Under a robot's shelf hang the backs of its display, keypad and buttons. A pan must close them in and carry three devices of its own. Positions are in mm from the shelf's centre, x to the rear; depths count from the shelf plate's underside.

- M4 threads in the plate at (50, ±70) and (218, ±30).
- Bodies of display, keypad, buttons and camera: within x = 67 to 195, y = -146 to 144. Emergency stop contacts at (92, 125), 20 x 38, reach 32 deep.
- Loudspeaker, 41 square with holes on 33 x 33, at (165, 50), facing down.
- M18 proximity sensor at (129, 0), looking down, with its nut inside.
- Wi-Fi adapter, 20 x 50 x 8, at (165, -55); its signal must get out.
- Cables arrive from the front at y = ±42.
- The shelf's rim leaves a radius of 236.
- Patients' hands pass below, so keep it shallow and free of sharp edges.
- 25 a year.

Bosses, sound slots, ears and a thickened floor in one thin-walled box suit nylon powder printing, which needs no tool for 25 pieces. Nylon also lets the radio through.

The pan is 150 x 324 mm and 42 mm deep with 2.5 mm walls. That leaves 7.5 mm under the stop button's contacts. A plain rectangle would put its rear corners 264 mm from the centre, outside the rim, so they are cut off by 58 x 66 mm. The lower edges are rounded to 6 mm for passing hands.

The loudspeaker stands on four 8 mm bosses over five slots. Round the sensor the floor is 5 mm thick and 44 mm across, because the sensor hangs from it and may be knocked. Two notches in the front wall, 24 mm wide and 20 mm deep, admit the cables. Four ears, 3.5 mm thick, take the screws.

The model, in CadQuery:

```python
"""Console pan. Hangs under the shelf, closes the backs of display, keypad and buttons, and carries loudspeaker, radio and sensor.
The origin is on the shelf plate's underside, PAN_X behind the shelf's centre; z points up."""

import math
import cadquery as cq

PRINT_T = 2.5
PAN, PAN_X, PAN_CORNER = (150, 324, 42), 134, (58, 66)
PAN_EARS = ((50, 70), (50, -70), (218, 30), (218, -30))
PAN_EAR_T = 3.5
SPEAKER_AT, SPEAKER_HOLES, SPEAKER_BOSS = (165, 50), 33, 8
NOTCH_Y, NOTCH = 42, (24, 20)  # cables enter the pan
PROBE_X, PROBE_PAD = 129, (44, 5)  # proximity sensor, and the thick floor round it
CLEAR = {3: 3.4, 4: 4.5, 5: 5.5, 6: 6.6, 8: 9}


def grid(dx, dy, x=0, y=0):
    return [(x + i * dx / 2, y + j * dy / 2) for j in (-1, 1) for i in (-1, 1)]


def pan_block(inset):
    """The pan as a solid block, with its sides and floor moved in by inset."""
    x, y = PAN[0] / 2, PAN[1] / 2
    outline = cq.Workplane("XY").polyline(
        [(-x, -y), (x - PAN_CORNER[0], -y), (x, PAN_CORNER[1] - y), (x, y - PAN_CORNER[1]), (x - PAN_CORNER[0], y), (-x, y)]
    ).close()
    if inset:
        outline = outline.offset2D(-inset)
    return (
        outline.extrude(inset - PAN[2])
        .edges("|Z").fillet(12 - inset)
        .faces("<Z").edges().fillet(6 - inset)
    )


floor, speaker = PRINT_T - PAN[2], (SPEAKER_AT[0] - PAN_X, SPEAKER_AT[1])

ears = (
    cq.Workplane("XY")
    .pushPoints([(x - PAN_X + math.copysign(5, PAN_X - x), y) for x, y in PAN_EARS])
    .slot2D(24, 14)
    .pushPoints([(x - PAN_X, y) for x, y in PAN_EARS])
    .circle(CLEAR[4] / 2)
    .extrude(-PAN_EAR_T)
)
room = pan_block(PRINT_T)

# loudspeaker bosses
bosses = (
    cq.Workplane("XY", origin=(0, 0, floor))
    .pushPoints(grid(SPEAKER_HOLES, SPEAKER_HOLES, *speaker))
    .circle(3.5)
    .circle(1.1)
    .extrude(SPEAKER_BOSS)
)

# sound slots
slots = (
    cq.Workplane("XY", origin=(*speaker, floor))
    .rarray(5, 1, 5, 1)
    .slot2D(24, 2.5, 90)
    .extrude(-PRINT_T)
)

probe = cq.Workplane("XY", origin=(PROBE_X - PAN_X, 0, -PAN[2]))
probe_pad = probe.circle(PROBE_PAD[0] / 2).extrude(PROBE_PAD[1])
probe_hole = cq.Workplane("XY", origin=(PROBE_X - PAN_X, 0, -PAN[2] - 1)).circle(18.3 / 2).extrude(PAN[2] + 2)

notches = (
    cq.Workplane("XY", origin=(0, 0, -NOTCH[1]))
    .pushPoints([(-PAN[0] / 2, s * NOTCH_Y) for s in (-1, 1)])
    .box(12, *NOTCH, centered=(True, True, False))
)

result = (
    pan_block(0)
    .union(ears)
    .cut(room)
    .union(bosses)
    .cut(slots)
    .union(probe_pad)
    .cut(probe_hole)
    .cut(notches)
)
```
